Air in a floor robot passes from the dirt bin to a blower ahead of it. Datum: x rearward from the axle, y to the right, z from the floor.

- Blower eye: 28 mm, at (-17, -22), with a foam ring whose free top is z 58.
- Bin outlet: foam with its free face at x 55.7, 104 mm wide, z 55.6 to 68.4, with a window 95 wide, z 58.8 to 65.2.
- A flat cover closes the part at z 66 and adds the gasket's seat above that.
- Posts at z 57.3 for 2.9 mm screws: (53, ±58), (-40, 11).
- The bay's wall, x 54.8 to 57, has a slot 100 mm wide, open at its top, z 52. Close it down to z 42.
- In that slot a felt edge swings from x 55.1, z 45 to x 53.7, z 50.8; no gap may open. The brush deck stops against the underside.
- 1,200 Pa of suction; 50,000 a year.

A closed duct cannot come out of a simple mould, so this is an open tray in ABS, and the cover is welded on.

In plan it widens from a nose round the eye to 99 mm at the bin. The floor is 1.5 mm thick, which leaves 7.2 mm of height. Round the 28 mm eye that is 3.14 x 28 x 7.2 = 633 mm², a little more than the eye's own 616, but the air comes from the bin's side only. Where it reaches the eye's edge the tray is about 51 mm wide inside, and 51 x 7.2 = 367 mm² is 40% less than the eye. So the tray is the narrow spot, not the eye, and it costs some suction. Suction presses on the cover with about 7 N, so a thin vane props it in mid-span.

The underside at z 57.3 squeezes the eye's foam by 0.7 mm. A flange at x 56.7 squeezes the bin's gasket by 1 mm.

Below the flange a lintel fills the slot down to z 42. Its front has a sloping brow along the path of the felt's edge, so the seal holds as the deck rises. Three ears take the screws.

The part in build123d (millimetres):

```python
"""Intake duct. From the bin's outlet to the blower's eye."""

import math
from build123d import *

DRAFT = 0.6
CORNER_R, THIN_CORNER_R, ROOT_R = 1, 0.8, 0.5  # inside corners of walls, of walls under 1.8, and at the roots of ribs
BIG_CLEAR = 3.2
BAY_X = 57
MOUTH_HALF = 50
MOUTH_HIGH = 42
THROAT_END = 53.1
WIPER_T = 2
WIPER_HIGH = 45
PIVOT_X = -20
PIVOT_Z = 30
DECK_LIFT = 4.5
FAN = (-17, -22)
FAN_EYE = 28
DUCT_Z, DUCT_TOP, DUCT_END, DUCT_WALL, DUCT_HALF, DUCT_NOSE_R, DUCT_EAR_R = 57.3, 66, 56.7, 1.5, 48, 19.5, 3.6
DUCT_SCREWS = [(53, -58), (53, 58), (-40, 11)]
SLOPE = math.tan(math.radians(DRAFT))
ALONG_Y = Plane.XZ  # sketched in x and z; its normal is -y


def polar(r, angle, centre=(0, 0)):
    return centre[0] + r * math.cos(math.radians(angle)), centre[1] + r * math.sin(math.radians(angle))


def rect(x0, x1, y0, y1, r=0):
    with BuildSketch() as sketch:
        with Locations(((x0 + x1) / 2, (y0 + y1) / 2)):
            Rectangle(abs(x1 - x0), abs(y1 - y0))
        if r:
            fillet(sketch.vertices(), r)
    return sketch.sketch


def patch(centre, length, width, r=0):
    return rect(centre[0] - length / 2, centre[0] + length / 2, centre[1] - width / 2, centre[1] + width / 2, r)


def outline(*corners):
    """A polygon; a third number rounds that corner."""
    with BuildSketch() as sketch:
        Polygon(*[corner[:2] for corner in corners], align=None)
        for x, y, r in (corner for corner in corners if len(corner) > 2):
            fillet(sketch.vertices().sort_by_distance((x, y, 0))[0], r)
    return sketch.sketch


def hull(*circles):
    """A band stretched round circles (x, y, r) that are listed anticlockwise."""
    ways = [math.degrees(math.atan2(b[1] - a[1], b[0] - a[0]) - math.acos((a[2] - b[2]) / math.dist(a[:2], b[:2]))) for a, b in zip(circles, circles[1:] + circles[:1])]
    with BuildSketch() as sketch:
        with BuildLine():
            for k, (x, y, r) in enumerate(circles):
                *after, reach = circles[(k + 1) % len(circles)]
                CenterArc((x, y), r, ways[k - 1], (ways[k] - ways[k - 1]) % 360)
                Line(polar(r, ways[k], (x, y)), polar(reach, ways[k], after))
        make_face()
    return sketch.sketch


def prism(sketch, start, end, draft=DRAFT, plane=Plane.XY):
    """The sketch extruded from start to end, narrowing by the draft on its way."""
    solids = []
    for face in sketch.faces():
        face, way = face if face.normal_at().Z > 0 else -face, Vector(0, 0, abs(end - start))
        solid = Solid.extrude_taper(face, way, draft) if draft else Solid.extrude(face, way)
        solids.append(plane.location * Pos(0, 0, start) * (solid if end > start else solid.mirror(Plane.XY)))
    return solids[0] if len(solids) == 1 else Compound(solids)


def rounded(solid, r, level):
    """The solid with its edges at one height rounded."""
    return solid.fillet(r, solid.edges().filter_by(lambda edge: all(abs((edge @ t).Z - level) < 1e-3 for t in (0, 0.4, 1))))


def cones(points, d, start, end, draft=DRAFT, plane=Plane.XY):
    """Round posts from start to end, d across at the end."""
    way, length = plane.z_dir * math.copysign(1, end - start), abs(end - start)
    feet = [Plane(plane.from_local_coords((x, y, start)), z_dir=way) for x, y in points]
    wider = length * math.tan(math.radians(draft))
    return [Solid.make_cone(d / 2 + wider, d / 2, length, foot) if draft else Solid.make_cylinder(d / 2, length, foot) for foot in feet]


def bar(profile, y0, y1):
    """A profile in x and z, extruded along y."""
    return prism(profile, -y1, -y0, 0, ALONG_Y)


def pad(sketch, start, end, draft=DRAFT, plane=Plane.XY):
    add(prism(sketch, start, end, draft, plane))


def basin(sketch, start, end, r=CORNER_R):
    """A pocket whose walls run into its floor with a radius."""
    add(rounded(prism(sketch, start, end), r, end), mode=Mode.SUBTRACT)


def blend(walls, r=CORNER_R, over=-math.inf, under=math.inf):
    """Adds walls or ribs, and rounds their roots as far as these lie between two heights."""
    walls = walls if isinstance(walls, list) else [walls]
    skins = Compound(faces()), Compound([face for wall in walls for face in wall.faces()])
    add(walls)
    at_root = lambda spot: over + 0.01 < spot.Z < under - 0.01 and all(surface.distance_to(spot) < 0.001 for surface in skins)
    fillet([edge for edge in edges(Select.LAST) if at_root(edge @ 0.5)], r)


def holes(points, d, start, end, draft=0, plane=Plane.XY):
    add(cones(points, d, start, end, draft, plane), mode=Mode.SUBTRACT)


def wiper_edge(lift):
    """Where the wiper's top edge is, in x and z, when the deck has risen by an angle."""
    reach, rise = THROAT_END + WIPER_T - PIVOT_X, WIPER_HIGH - PIVOT_Z
    return polar(math.hypot(reach, rise), math.degrees(math.atan2(rise, reach)) + lift, (PIVOT_X, PIVOT_Z))


def duct_plan(inset, end):
    return hull((*FAN, DUCT_NOSE_R - inset), (42, 6 - DUCT_HALF - DUCT_WALL, 6 - inset), (42, DUCT_HALF + DUCT_WALL - 6, 6 - inset)) + rect(42, end, inset - DUCT_HALF - DUCT_WALL, DUCT_HALF + DUCT_WALL - inset)


floor, frame = DUCT_Z + DUCT_WALL, DUCT_HALF + 5.5
with BuildPart() as duct:
    pad(duct_plan(0, DUCT_END), DUCT_Z, DUCT_TOP)
    pad(rect(DUCT_END - DUCT_WALL, DUCT_END, -frame, frame), DUCT_Z, DUCT_TOP)
    pad(rect(DUCT_END - DUCT_WALL, DUCT_END, -frame, frame), DUCT_Z, DUCT_Z - 3)
    pad(rect(BAY_X - 2.1, DUCT_END + 0.05, 0.15 - MOUTH_HALF, MOUTH_HALF - 0.15), DUCT_Z, MOUTH_HIGH)  # the lintel of the dirt mouth
    low, high = wiper_edge(0), wiper_edge(DECK_LIFT + 0.3)
    root, wide = high[0] - (DUCT_Z - high[1]) * SLOPE, DUCT_HALF + 1
    brow = bar(outline(low, high, (root, DUCT_Z), (BAY_X - 1, DUCT_Z), (BAY_X - 1, WIPER_HIGH)), -MOUTH_HALF, MOUTH_HALF)  # follows the wiper as the deck rises
    add(brow & prism(rect(root - 1, BAY_X, 0.15 - MOUTH_HALF, MOUTH_HALF - 0.15), DUCT_Z, MOUTH_HIGH))
    add(bar(outline((root - 1, DUCT_Z), (root, DUCT_Z, THIN_CORNER_R), (root + SLOPE, DUCT_Z - 1), (root + 1, DUCT_Z - 1), (root + 1, DUCT_Z + 1), (root - 1, DUCT_Z + 1)), -wide, wide))
    for (x, y), root in zip(DUCT_SCREWS, [(50, -DUCT_HALF), (50, DUCT_HALF), (-22, -10)]):
        pad(hull((x, y, DUCT_EAR_R), (*root, 5)), DUCT_Z, floor)
    basin(duct_plan(DUCT_WALL + 0.1, DUCT_END + 2), DUCT_TOP, floor, THIN_CORNER_R)
    blend(prism(Pos(30, -5) * Rot(0, 0, 10) * patch((0, 0), 30, 1.3), floor, DUCT_TOP), ROOT_R)  # a vane props the cover
    holes([FAN], FAN_EYE, DUCT_Z, floor)
    holes(DUCT_SCREWS, BIG_CLEAR, DUCT_Z, floor)

result = duct.part
```
